- Lower of two hub plates on a six-rotor drone; the other lies 44 mm above.
- Datum: hub centre, x to one side arm, y to the tail.
- Arm clamps, 55 mm wide: middles 106 mm out at 0° and 180°, 134 mm out at 60°, 120°, 240° and 300°. Each has four M4 bolts, ±23 mm along and ±22.5 mm across.
- Spacers for M4: (±119, ±91), (0, ±122).
- Leg brackets, M4: x ±109.7 and ±127.7, y ±44.5 and ±75.5.
- Canopy, M4: (±20, ±146). Its inside is 281 x 327 mm, with corners cut off 168 mm from the centre.
- Circuit board: six 4.2 mm standoffs at radius 49, from 30°.
- Power module: two M3, ±12 mm across the 135° line at radius 64.
- Grommet holes: 30 mm central; 12 mm at (22, 100) and (-16, -113).
- Load: up to 118 N m from each arm. Outdoors; 300 a year.

The arms' moments decide the thickness. 118 N m over the 46 mm between the plates' middles pulls this one with about 2,600 N at each arm. In 2 mm sheet, a 55 mm strip less two 4.5 mm bolt holes has 92 mm², so it bears 28 MPa. That is low for 6061-T6.

All features are flat, so the plate is laser-cut in one pass and needs no tool at 300 a year. Black anodising protects it outdoors.

The outline follows the clamps: straight sides at x = ±134, and slanted edges 162 mm out, square to the other four arms. It measures 268 x 308 mm and stays inside the canopy. The corners have 5 mm radii. Four 32 mm windows stand at (±72, ±49), between the arms.

CAD program (CadQuery, mm):

```python
"""Lower plate."""

import math
import cadquery as cq

ARMS = 6
ARM_Z = 536  # the arms' axes over the floor
CLEAR = {3: 3.4, 4: 4.5, 5: 5.5}  # clearance holes
PLATE_T = 2
PLATE_GAP = 44
PLATE_SIDE_Y = 100  # where the plates' sides end
PLATE_CORNER = 5
ROOT_SIDE, ROOT_SLANT = 134, 162  # the plates' edge at the side arms and at the other four
CLAMP_T, CLAMP_W, CLAMP_PITCH = 10, 55, 46
CLAMP_L = CLAMP_T + CLAMP_PITCH
CLAMP_BOLT_Y = 22.5
SPACER_CORNER, SPACER_END_Y = (119, 91), 122
WINDOW_D, WINDOW_AT = 32, (72, 49)
POWER_HOLE_D = 30
AERIAL_HOLE_D = 12
AERIAL_HOLES = [(22, 100), (-16, -113)]  # at the tail and at the nose
STANDOFF_D = 4.2
LUG_SCREW = (20, 146)
SPLAY = 20
SKID_X, STRUT_Y = 303, 60
FOAM_D = 28
BRACKET_SCREW_X = (-6, 12)
BRACKET_SCREW_Y = 15.5
SKID_Z = FOAM_D / 2
LEG_TOP = ARM_Z - PLATE_GAP / 2 - PLATE_T
LEG_L = (LEG_TOP - SKID_Z) / math.cos(math.radians(SPLAY))
MODULE_R = 64
MODULE_ANGLE = 135
MODULE_SCREW_Y = 12
BOARD_SCREW_R = 49
SIDES = (1, -1)


def four(x, y):
    return [(i * x, j * y) for i in SIDES for j in SIDES]


def turned(angle, x, y):
    """The point (x, y), turned about the plate's centre."""
    c, s = math.cos(math.radians(angle)), math.sin(math.radians(angle))
    return (x * c - y * s, x * s + y * c)


SPOKES = [360 / ARMS * k for k in range(ARMS)]
ROOTS = [ROOT_SLANT if k % 3 else ROOT_SIDE for k in range(ARMS)]
SPACERS = four(*SPACER_CORNER) + [(0, side * SPACER_END_Y) for side in SIDES]
HUB_BOLTS = [
    turned(spoke, root - CLAMP_L / 2 + x, y)
    for spoke, root in zip(SPOKES, ROOTS)
    for x, y in four(CLAMP_PITCH / 2, CLAMP_BOLT_Y)
] + SPACERS
MODULE_SCREWS = [turned(MODULE_ANGLE, MODULE_R, side * MODULE_SCREW_Y) for side in SIDES]
BRACKET_X = SKID_X - LEG_L * math.sin(math.radians(SPLAY))  # the struts' tops
BRACKET_SCREWS = [
    place
    for x in BRACKET_SCREW_X
    for side in SIDES
    for place in four(BRACKET_X - x, STRUT_Y + side * BRACKET_SCREW_Y)
]

corners = [(ROOT_SIDE, PLATE_SIDE_Y), *(turned(SPOKES[1], ROOT_SLANT, side * CLAMP_W / 2) for side in (-1, 1))]
half = corners + [(-x, y) for x, y in corners[::-1]]

plate = (
    cq.Workplane("XY")
    .polyline(half + [(-x, -y) for x, y in half])
    .close()
    .extrude(PLATE_T)
    .edges("|Z")
    .fillet(PLATE_CORNER)
)

result = (
    plate.faces(">Z")
    .workplane(origin=(0, 0, 0))
    .pushPoints(HUB_BOLTS)
    .hole(CLEAR[4])
    .pushPoints(four(*WINDOW_AT))
    .hole(WINDOW_D)
    .pushPoints(AERIAL_HOLES)
    .hole(AERIAL_HOLE_D)
    .pushPoints([(0, 0)])
    .hole(POWER_HOLE_D)
    .polarArray(BOARD_SCREW_R, 30, 360, ARMS)
    .hole(STANDOFF_D)
    .pushPoints(MODULE_SCREWS)
    .hole(CLEAR[3])
    .pushPoints(four(*LUG_SCREW) + BRACKET_SCREWS)
    .hole(CLEAR[4])
)
```
